On each of two sides of a gondola, a large and a small solar panel hang one below the other on a sloping carrier. This is the carrier's left side member. Distances run down the slope from the large panel's top edge, and sideways from the panels' middle.

- Panels: M6 threads in their backs, 266 mm out, at 14, 746, 830 and 1,120 mm down. The small panel ends at 1,185 mm.
- Pivot: an M8 bolt, 45 mm down and 17 mm behind the panels' backs. It runs sideways through a fixed lug whose outer face is 250 mm out.
- Two 25 mm square cross bars are welded to its inner face, at 376 and 715 mm down, 2 to 27 mm behind the panels. Struts hold them.
- Load: half of 6.6 and 2.7 kg, at 10 g; slope 55 degrees.
- Outdoors. 8 a year.

The member needs one face against the panels and another, square to it, for the pivot and the cross bars. An angle gives both. With 30 mm legs, the second one covers the bars, which reach 27 mm back.

The worst bending is at the lower cross bar, beyond which the small panel overhangs. Its screws, and the large panel's lowest, make about 23 N m across the slope at 10 g, and the 0.33 kg of aluminium that overhangs with them adds 4. A 30 x 30 x 5 angle has a section modulus of about 1,070 mm3, so it bears some 25 MPa, low enough even where welding has softened the metal.

It is sawn to 1,160 mm: 40 mm past the last screw, and 25 mm short of the small panel's end. Four 6.6 mm holes lie 16 mm from the angle's corner, and one 9 mm hole takes the pivot. They are drilled in a jig, so that both panels fit.

The part in FreeCAD (millimetres):

```python
"""Left panel rail."""

import FreeCAD as App
import Part
from FreeCAD import Vector

CLEAR = {2.5: 2.9, 3: 3.4, 4: 4.5, 5: 5.5, 6: 6.6, 8: 9, 10: 11}
LARGE = (800, 760)
PANEL_GAP = 5
CARRIER = (30, 30, 5)
CARRIER_LONG = 1160
CARRIER_HOLE = 16
LARGE_SCREWS, SMALL_SCREWS = (14, 746), (65, 355)  # down from a panel's top edge
SMALL_DOWN = LARGE[1] + PANEL_GAP
PIVOT_DOWN, PIVOT_UNDER = 45, 17
X, Y = Vector(1, 0, 0), Vector(0, 1, 0)


def holes(d, spots, deep, way):
    """Holes that enter at spots and run along way."""
    return [Part.makeCylinder(d / 2, deep, Vector(*spot), way) for spot in spots]


def angle_bar(w, h, wall, long):
    points = [(0, 0), (w, 0), (w, wall), (wall, wall), (wall, h), (0, h), (0, 0)]
    section = Part.Face(Part.makePolygon([Vector(x, y, 0) for x, y in points]))
    return section.extrude(Vector(0, 0, long))


PANEL_SCREWS = [*LARGE_SCREWS, *[SMALL_DOWN + down for down in SMALL_SCREWS]]


def make_left_panel_rail():
    """z runs up the slope from the lower end, 1,160 mm down; here the panels lie on the leg along y."""
    part = angle_bar(*CARRIER, CARRIER_LONG)
    part = part.cut(holes(CLEAR[6], [(0, CARRIER_HOLE, CARRIER_LONG - down) for down in PANEL_SCREWS], CARRIER[2], X))
    part = part.cut(holes(CLEAR[8], [(PIVOT_UNDER, 0, CARRIER_LONG - PIVOT_DOWN)], CARRIER[2], Y))
    return part


result = make_left_panel_rail()
Part.show(result)
```
